In a four-pole alternator rotor, 444 mm across and turning at 1800 rpm, twenty copper bars of 10 mm run through the pole shoes on a radius of 208 mm, five to a pole at 12° steps, and end 6 mm beyond the core. This part joins all their ends at one end of the core, so that currents can flow between bars and between poles when the load swings. Each pole is 150 mm wide with a shoe 260 mm wide from 170 mm radius outward; its coil fills the space beside it and turns 11 mm beyond the core's face. Three 20 mm rods a pole also pass, 45 mm apart in a straight row 180 mm from the axis, and the shaft is up to 155 mm thick. We build 800 a year.

The currents must pass from pole to pole, so separate strips on each shoe would not do. I make one plate for all four poles, in copper for its conductivity, laser-cut from 3 mm sheet.

Its outline follows the poles, which keeps it out of the coil spaces. The bars stand 3 mm proud of it, enough for a ring of braze round each. Bar holes are 10.1 mm and rod holes 20.1 mm, so everything slides through. With 3 mm of thickness it also stays 8 mm clear of the coils' turns.

The centre is open to 170 mm, which clears the shaft by 7.5 mm. Between that bore and the coil space the copper is still about 45 mm wide. That gives 135 mm² from pole to pole. Half of a pole's five bars can send their current each way, which is 2.5 × 79 = 196 mm² of bar, so the plate there runs at up to 1.45 times the bars' current density. I accept that for load swings: even with 10 A/mm² in the bars, this copper would warm by only about 1 K a second, and a swing lasts a few seconds.

The part in build123d (millimetres):

```python
"""Damper plate."""

from math import cos, radians, sin
from build123d import *

def row(middle, pitch, count):
    return [middle + pitch * (i - (count - 1) / 2) for i in range(count)]


def circle(diameter, count, start=0):
    return [(diameter / 2 * cos(radians(start + 360 * i / count)), diameter / 2 * sin(radians(start + 360 * i / count))) for i in range(count)]


X = Vector(1, 0, 0)
Y = Vector(0, 1, 0)
STATOR_BORE = 450
AIR_GAP = 3
POLE_W = 150
SHOE_W = 260
SHOE_R = 170
YOKE_R = 105
DAMPER_D = 10
DAMPER_R = 208
DAMPER_ANGLES = row(90, 12, 5)
DAMPER_PLATE_T = 3
SUPPORT_D = 20
SUPPORT_Y = row(0, 45, 3)
CORE_SEAT = 140
CUT = Mode.SUBTRACT


def across(axis, at=0):
    """The sketch plane square to an axis. Its points are (y, z) for X, (x, z) for Y and (x, y) for Z."""
    return Plane.YZ.offset(at) if axis == X else Plane.XZ.offset(-at) if axis == Y else Plane.XY.offset(at)


def outline(corners):
    """A polygon; a third number rounds that corner."""
    with BuildSketch() as sketch:
        Polygon(*[corner[:2] for corner in corners], align=None)
        for u, v, radius in (corner for corner in corners if len(corner) > 2 and corner[2]):
            fillet(sketch.vertices().sort_by_distance((u, v, 0))[0], radius)
    return sketch.sketch


def rounds(axis, diameter, span, spots=((0, 0),), bore=0, mode=Mode.ADD):
    with BuildSketch(across(axis, span[0])) as sketch:
        with Locations(*spots):
            Circle(diameter / 2)
            if bore:
                Circle(bore / 2, mode=CUT)
    extrude(sketch.sketch, amount=span[1] - span[0], dir=axis, mode=mode)


QUARTERS = [Rot(angle, 0, 0) for angle in range(0, 360, 90)]
DAMPER_SPOTS = [spot for angle in DAMPER_ANGLES for spot in circle(2 * DAMPER_R, 4, angle)]
SUPPORT_SPOTS = [tuple((quarter * Pos(0, y, SHOE_R + SUPPORT_D / 2)).position)[1:] for quarter in QUARTERS for y in SUPPORT_Y]


def pole_lamination(span):
    body, tip, far = POLE_W / 2, SHOE_W / 2, STATOR_BORE / 2
    half = [(YOKE_R, YOKE_R, 3), (body, YOKE_R, 3), (body, SHOE_R), (tip, SHOE_R), (tip, far)]
    gap = (across(X, span[0]) * outline(half + [(v, u, *r) for u, v, *r in half[:0:-1]])).face()
    rounds(X, STATOR_BORE - 2 * AIR_GAP, span)
    extrude([quarter * gap for quarter in QUARTERS], amount=span[1] - span[0], dir=X, mode=CUT)
    rounds(X, DAMPER_D + 0.1, span, DAMPER_SPOTS, mode=CUT)
    rounds(X, SUPPORT_D + 0.1, span, SUPPORT_SPOTS, mode=CUT)


with BuildPart() as plate:
    pole_lamination((0, DAMPER_PLATE_T))
    rounds(X, CORE_SEAT + 30, (0, DAMPER_PLATE_T), mode=CUT)

result = plate.part
```
